This arm steers a small electric outboard and houses its controls; 150 a year, outdoors in spray. Measure from its hinge, an M8 bolt through a 22 mm lug with a 1.6 mm friction washer each side. Lowered, the arm rests on the lug's finger, 8 mm below the axis and 44 to 56 mm forward. Folded up 90°, it stops on a wall 22 mm behind the axis. A 15.9 mm throttle spindle enters from the front, 2 mm below the axis, to 171 mm from the hinge. Its 6 mm stop pin, at 192 mm, swings 60° each way; an M8 ball plunger meets it at 208 mm. Inside go an angle sensor at 159 mm (screws 24 mm either side) and an M12 cable gland at 88 mm. On top sit a display, 78 by 38 mm, at 143 mm and, at 78 mm, a magnetic stop key on a let-in steel ring, 24 by 1 mm. A 2 mm plate closes the arm from below, on four 2.9 mm tapping screws 69 and 178 mm from the hinge, 32 mm either side of the middle. The grip, centred at 301 mm, may take 500 N.

So many pockets from different sides would need a mould with several slides, too much for 150 a year. The arm is sintered from PA12 powder, and only the spindle's 16 mm bore is reamed.

It is a box open below, 76 mm wide and 40 mm high, with a 3 mm roof and 9 mm sides. Where the box ends, 63 mm from the hinge, 500 N on the grip makes 500 × 0.238 = 119 N m, and the sides see about 20 MPa.

Behind the box the arm narrows to a 50 mm fork. Its slot is 23.2 mm wide, and 1 mm recesses keep the washers in place. The fork's roof lies on the lug's finger, so the bolt's friction needn't hold the arm up. Two small pads meet the wall when it is folded.

The spindle runs in 40 mm of bore. Behind it a fan-shaped slot lets the stop pin swing and ends its travel. The plunger's nut slides into a slot from below.

The part in build123d (millimetres):

```python
"""Tiller arm. The origin is on the hinge's axis and x points aft. Only HEAD (the outboard's head, which carries the lug and the wall) and FOLD_AT (the hinge) are measured from the steering axis."""

from math import cos, radians, sin
from build123d import *

UP = (Align.CENTER, Align.CENTER, Align.MIN)
SIDES = (-1, 1)  # port, starboard


def oblong(x0, x1, half, radius, half_aft=None):
    half_aft = half_aft or half
    return [(x0, -half, radius), (x1, -half_aft, radius), (x1, half_aft, radius), (x0, half, radius)]


def polar(centre, radius, angle):
    return (centre[0] + radius * cos(radians(angle)), centre[1] + radius * sin(radians(angle)))


HEAD = oblong(-195, 72, 70, 10, 84)
FOLD_AT = (-217, 106)
FOLD_LUG = 22
FOLD_SEAT = 20
FOLD_WASHER, FOLD_RECESS = (8.4, 16, 1.6), (16.2, 1)  # the friction washers lie in recesses of the fork
TILLER_LENGTH, TILLER_HALF, TILLER_FORK, TILLER_HIGH, TILLER_SIDE, TILLER_WALL = 235, 38, 25, 20, 9, 3  # the sides carry 500 N on the grip at 20 MPa
TILLER_ROOM, TILLER_WAIST = (-195, -63), -38
REST_TIP, REST_KNEE, REST_Z, LUG_TOP, TILLER_ROOF_END = -56, -44, -8, 12, -18  # the arm lies on a finger of the head's lug, which deepens toward the hinge
TILLER_SCREWS = [(x, s * (TILLER_HALF - 6)) for x in (-69, -178) for s in SIDES]
DISPLAY, DISPLAY_CORNER, DISPLAY_X, STOP_KEY_X = (78, 38, 10), 5, -143, -78
GRIP_Z = -2
JOURNAL_BORE = 16
THROTTLE_RANGE = 60
SPINDLE_PIN = (6, 12)
SENSOR_X = -159
SENSOR_EARS = 24
DETENT_X = -208
DETENT_HOLE = 8.4
DETENT_NUT, DETENT_NUT_Y, DETENT_NUT_PLAY = (13, 4), -14, 0.3  # the plunger's nut is bonded into a slot from below


def outline(corners, inset=0):
    """A polygon with a radius at each corner, moved inward by inset."""
    with BuildSketch() as face:
        Polygon(*[c[:2] for c in corners], align=None)
        for x, y, radius in corners:
            if radius:
                fillet(face.vertices().sort_by_distance((x, y, 0))[0], radius)
        if inset:
            offset(amount=-inset, kind=Kind.INTERSECTION)
    return face.sketch


def facing(point, way):
    """A place at point whose z looks along way."""
    return Location(Plane(point, z_dir=way))


def block(size, corner, edge=0):
    with BuildPart() as piece:
        with BuildSketch():
            RectangleRounded(*size[:2], corner)
        extrude(amount=size[2])
        if edge:
            fillet(piece.edges().group_by(Axis.Z)[-1], edge)
    return piece.part


HEAD_FRONT = HEAD[0][0]
TILLER_CABLE = (-88, -TILLER_HALF, 4)

low, slot, nose = -TILLER_HIGH, FOLD_LUG / 2 + FOLD_WASHER[2] - FOLD_RECESS[1], -TILLER_LENGTH
side = [(nose, -19, 0), (TILLER_ROOM[0] - 6, -TILLER_HALF, 30), (TILLER_ROOM[1] + 4, -TILLER_HALF, 10), (TILLER_WAIST, -TILLER_FORK, 20), (TILLER_HIGH, -TILLER_FORK, 0)]
fan = [polar((0, GRIP_Z), r, -90 + side * THROTTLE_RANGE) for r, side in ((26, -1), (26, 1))]
with BuildPart() as arm:
    extrude(outline(side + [(x, -y, r) for x, y, r in side[::-1]]), TILLER_HIGH, both=True)
    chamfer([e for e in arm.edges().group_by(Axis.Z)[-1] if abs(e.center().Y) > 1], 2)
    extrude(Plane.XZ * outline([(nose, low, 0), (TILLER_HIGH, low, TILLER_HIGH - 0.5), (TILLER_HIGH, -low, TILLER_HIGH - 0.5), (nose, -low, 6)]), TILLER_HALF, both=True, mode=Mode.INTERSECT)
    with Locations(*[(-8, side * (slot + 5), TILLER_HIGH) for side in SIDES]):  # pads that meet the head when it is folded
        Box(10, 8, 2 * (HEAD_FRONT - FOLD_AT[0] - TILLER_HIGH))
    with BuildSketch(Plane.XZ):  # the fork, whose roof rests on the finger of the lug
        Polygon((REST_TIP - 3, 2 * low), (-2 * low, 2 * low), (-2 * low, -2 * low), (TILLER_ROOF_END, -2 * low), (TILLER_ROOF_END, LUG_TOP - 2), (REST_KNEE - 3, REST_Z), (REST_TIP - 3, REST_Z), align=None)
    extrude(amount=slot, both=True, mode=Mode.SUBTRACT)
    with Locations(facing((0, 0, 0), (0, 1, 0))):
        Cylinder(4.15, 80, mode=Mode.SUBTRACT)
        Cylinder(FOLD_RECESS[0] / 2, 2 * (slot + FOLD_RECESS[1]), mode=Mode.SUBTRACT)
    with Locations(*[facing((0, side * FOLD_SEAT, 0), (0, side, 0)) for side in SIDES]):
        Cylinder(11, 10, align=UP, mode=Mode.SUBTRACT)
    extrude(Pos(0, 0, low) * outline(oblong(TILLER_ROOM[0] + 7, TILLER_ROOM[1], TILLER_HALF - TILLER_SIDE, 4)), 2 * TILLER_HIGH - TILLER_WALL, mode=Mode.SUBTRACT)
    with BuildSketch(Plane.YZ.offset(TILLER_ROOM[0])):  # the throttle's stop pin swings in this fan
        Polygon((0, GRIP_Z), fan[0], (fan[0][0], low - 5), (fan[1][0], low - 5), fan[1], align=None)
        offset(amount=SPINDLE_PIN[0] / 2)
    extrude(amount=8, mode=Mode.SUBTRACT)
    with Locations(*[(x, y, low) for x, y in TILLER_SCREWS]):
        Cylinder(4.5, 2 * TILLER_HIGH - 2, align=UP)
        Cylinder(1.15, 11, align=UP, mode=Mode.SUBTRACT)
    with Locations(*[(SENSOR_X, side * (SENSOR_EARS + 1), GRIP_Z) for side in SIDES]):
        Box(10, 10, TILLER_HIGH - GRIP_Z - 2, align=UP)
    with Locations(*[(SENSOR_X, side * SENSOR_EARS, GRIP_Z) for side in SIDES]):
        Cylinder(1.15, 10, align=UP, mode=Mode.SUBTRACT)
    with Locations((DISPLAY_X, 0, TILLER_HIGH - TILLER_WALL)):
        add(block((DISPLAY[0] + 0.6, DISPLAY[1] + 0.6, 2 * TILLER_WALL), DISPLAY_CORNER), mode=Mode.SUBTRACT)
    with Locations((STOP_KEY_X, 0, TILLER_HIGH)):
        Cylinder(12.3, 2, mode=Mode.SUBTRACT)
    with Locations(facing((nose, 0, GRIP_Z), (1, 0, 0))):
        Cylinder(JOURNAL_BORE / 2, TILLER_ROOM[0] + 8 - nose, align=UP, mode=Mode.SUBTRACT)
        Cone(JOURNAL_BORE / 2 + 1, JOURNAL_BORE / 2, 2, align=UP, mode=Mode.SUBTRACT)
    with Locations(facing((DETENT_X, 0, GRIP_Z), (0, -1, 0))):
        Cylinder(DETENT_HOLE / 2, TILLER_HALF, align=UP, mode=Mode.SUBTRACT)
    with BuildSketch(Plane.XZ.offset(-DETENT_NUT_Y)):  # the slot of the plunger's nut
        with Locations((DETENT_X, GRIP_Z)):
            RegularPolygon((DETENT_NUT[0] + DETENT_NUT_PLAY) / 2, 6, major_radius=False, rotation=90)
            Rectangle(DETENT_NUT[0] + DETENT_NUT_PLAY, TILLER_HIGH, align=(Align.CENTER, Align.MAX))
    extrude(amount=DETENT_NUT[1] + DETENT_NUT_PLAY, mode=Mode.SUBTRACT)
    with Locations((nose + 14, 0, TILLER_HIGH)):  # the tick of neutral
        Box(16, 1.5, 1.6, mode=Mode.SUBTRACT)
    with Locations(facing(TILLER_CABLE, (0, 1, 0))):
        Cylinder(6.15, 2 * TILLER_SIDE + 2, mode=Mode.SUBTRACT)

result = arm.part
```
